Design the shaft of a belt-driving servo motor. Stations run from the motor barrel's rear face toward the output.

- Bearings, 8 mm bore, 7 mm wide: from -14 to -7 mm, and from 49.5 to 56.5 mm. The front one must be held both ways.
- Rotor core: 11 mm bore, from 13 to 38 mm, fitted from the rear and bonded.
- Sensing ring: 10 mm bore, from 1 to 6 mm, also from the rear.
- One 3 x 3 x 28 mm key, centred at 13.5 mm, clocks both; its top is 6.7 mm from the axis.
- Encoder: 8 mm bore, from -46.8 to -18.3 mm, clamped near its front.
- Pulley: 8 mm bore with set screw; the shaft ends at 97.5 mm.
- Loads: 90 N across at 87.5 mm, 40 N toward the rear, 1 N m, 3,000 rpm.
- Dry air. 6,000 a year.

Belt pull bends the shaft once each turn, so fatigue decides the steel. The weakest section is the front circlip groove, 7.6 mm across and 31 mm from the pull: 90 x 31 / 43.1 mm³ = 65 MPa. A notch factor of 3 gives 195 MPa, which quenched and tempered 42CrMo4 bears.

The shaft is turned, and its seats are ground. A 13 mm collar stops the core at 38 mm. Behind it the diameters fall to 10.97, 9.96, 8.005 and 7.98 mm, so that core, ring, bearing and encoder each slide freely to their own seat. The small play under core and ring is room for adhesive.

In front, an 11 mm shoulder and the circlip hold the bearing on its 8.005 mm seat. The output is 7.995 mm, with a flat 20 mm long and 0.5 mm deep for the set screw. The keyseat lies in line with the flat. The tail ends at -44 mm, well inside the encoder.

The model, in build123d:

```python
"""Shaft."""

import math
from build123d import *

LEAD_IN = 0.5
EDGE = 0.3
SHELL_L = 48
KEY_W = 3
KEY_L = 25
BEARING_W = 7
SHAFT_GROOVE_D = 7.6
SHAFT_GROOVE_W = 0.9
FRONT_SEAT = 1.5  # inner face of the bearing
REAR_SEAT = -7  # inner face of the bearing
SHEET, SHEETS = 0.5, 50
STACK_L = SHEET * SHEETS
STACK_Z = 13
GLUE = 0.04  # play of the sensing ring on its seat
CORE_BORE, CORE_PLAY = 11, 0.03  # 11 H7; the core slides on over its key, and retaining compound fills the play
SENSE_ID = 10
SENSE_W = 5
SENSE_Z = 1
ROTOR_KEY_L, ROTOR_KEY_Z, ROTOR_KEY_TOP = 28, 13.5, 6.7  # one DIN 6885 key, in line with the flat, clocks both the core and the sensing ring
SHAFT_END = 97.5
OUTPUT_D = 7.995  # 8 h6
JOURNAL_D = 8.005  # 8 k5
TAIL_D, SHAFT_TAIL = 7.98, -44  # in the encoder
COLLAR_D, COLLAR_L = 13, 3
FLAT_L, FLAT_DEEP, FLAT_ANGLE = 20, 0.5, 225  # for the pulley's set screw
STACK_END = STACK_Z + STACK_L
FRONT_BEARING_Z = SHELL_L + FRONT_SEAT
REAR_BEARING_Z = REAR_SEAT - BEARING_W


def polar(r, angle):
    return r * math.cos(math.radians(angle)), r * math.sin(math.radians(angle))


def around(r, angles, z=0):
    return [Location((*polar(r, a), z), (0, 0, a)) for a in angles]


def outline(corners, plane=Plane.XY):
    """A sketch through corners (x, y); a third number rounds that corner."""
    with BuildSketch(plane) as flat:
        Polygon(*[c[:2] for c in corners], align=None)
        for c in corners:
            if len(c) > 2:
                fillet(flat.vertices().sort_by_distance(c[:2])[0], c[2])
    return flat.sketch


def section(corners):
    """A half section (radius, z) to revolve."""
    return outline(corners, Plane.XZ)


def make_key(long=KEY_L):
    with BuildPart() as key:
        with BuildSketch(Plane.YZ):
            SlotOverall(long, KEY_W, rotation=90)
        extrude(amount=-KEY_W)
    return key.part


def shaft_steps():
    """(diameter, from, to) along the shaft."""
    groove = FRONT_BEARING_Z + BEARING_W
    return [
        (TAIL_D, SHAFT_TAIL, REAR_BEARING_Z - 1), (JOURNAL_D, REAR_BEARING_Z - 1, REAR_SEAT), (SENSE_ID - GLUE, REAR_SEAT, SENSE_Z + SENSE_W),
        (CORE_BORE - CORE_PLAY, SENSE_Z + SENSE_W, STACK_END), (COLLAR_D, STACK_END, STACK_END + COLLAR_L), (CORE_BORE, STACK_END + COLLAR_L, FRONT_BEARING_Z),
        (JOURNAL_D, FRONT_BEARING_Z, groove), (SHAFT_GROOVE_D, groove, groove + SHAFT_GROOVE_W), (OUTPUT_D, groove + SHAFT_GROOVE_W, SHAFT_END)]


with BuildPart() as shaft:
    revolve(section([(0, SHAFT_TAIL), *[(d / 2, z) for d, z0, z1 in shaft_steps() for z in (z0, z1)], (0, SHAFT_END)]), Axis.Z)
    circles = lambda z: shaft.edges().filter_by(GeomType.CIRCLE).filter_by_position(Axis.Z, z - 0.01, z + 0.01).sort_by(SortBy.RADIUS)
    chamfer([circles(z)[-1] for z in (SHAFT_TAIL, SHAFT_END)], LEAD_IN)
    chamfer([circles(z)[-1] for z in (REAR_SEAT, SENSE_Z + SENSE_W, FRONT_BEARING_Z)], EDGE)
    with Locations(*around(OUTPUT_D / 2 - FLAT_DEEP, [FLAT_ANGLE], SHAFT_END)):
        Box(OUTPUT_D, OUTPUT_D, FLAT_L, align=(Align.MIN, Align.CENTER, Align.MAX), mode=Mode.SUBTRACT)
    with Locations(*around(ROTOR_KEY_TOP, [FLAT_ANGLE], ROTOR_KEY_Z)):
        add(make_key(ROTOR_KEY_L), mode=Mode.SUBTRACT)  # keyseat

result = shaft.part
```
